A moulded rubber diaphragm, flat on top over 24 mm and 4.2 mm thick at its centre, needs a core that fixes it to a pump's connecting rod and keeps that flat from being drawn up under vacuum. Heights run from the diaphragm's central underside: below it come a dished steel support (flat over 16 mm, 4.2 mm hole, 1.5 mm thick), 2 mm of shims, and the rod's M4 thread, 8.5 mm deep; the support's upper face rises outside its flat, to 1.3 mm at 24 mm diameter, and rubber must fit between it and the core. Vacuum pulls with about 80 N and pressure pushes with up to 240 N, 2,700 times a minute, and 5,000 pieces are needed each year.

All its faces are round about one axis, so it is turned in one piece from free-cutting steel. Phosphating gives the rubber a surface to bond to.

- **Head:** 24.5 mm across, so it reaches under the whole 24 mm flat. It is 1 mm thick and ends 3.2 mm up, which leaves 1 mm of rubber over it. Its edges are chamfered by 0.3 mm, because the rubber bends there.
- **Boss:** 15 mm across and 2.2 mm high. It lands steel on steel on the support, and lifts the head so that rubber can wrap under it.
- **Thread:** the M4 shank is 10.5 mm long and threaded below the support. After 1.5 mm of support and 2 mm of shims, 7 mm enter the rod. The vacuum's pull gives 80 / 8.8 = 9 MPa.

The part in CadQuery (millimetres):

```python
"""Diaphragm stud. The rubber wraps under its head, and the support clamps it there."""

import cadquery as cq

PLAY = 0.3
STUD_BOSS = (15, 2.2)
STUD_HEAD = (24.5, 1)
STUD_L = 10.5

head = (
    cq.Workplane("XY", origin=(0, 0, STUD_BOSS[1]))
    .circle(STUD_HEAD[0] / 2)
    .extrude(STUD_HEAD[1])
    .edges("%CIRCLE")
    .chamfer(PLAY)
)
boss = cq.Workplane("XY").circle(STUD_BOSS[0] / 2).extrude(STUD_BOSS[1])
shank = cq.Workplane("XY").circle(2).extrude(-STUD_L).faces("<Z").edges().chamfer(0.5)

result = head.union(boss).union(shank)
```
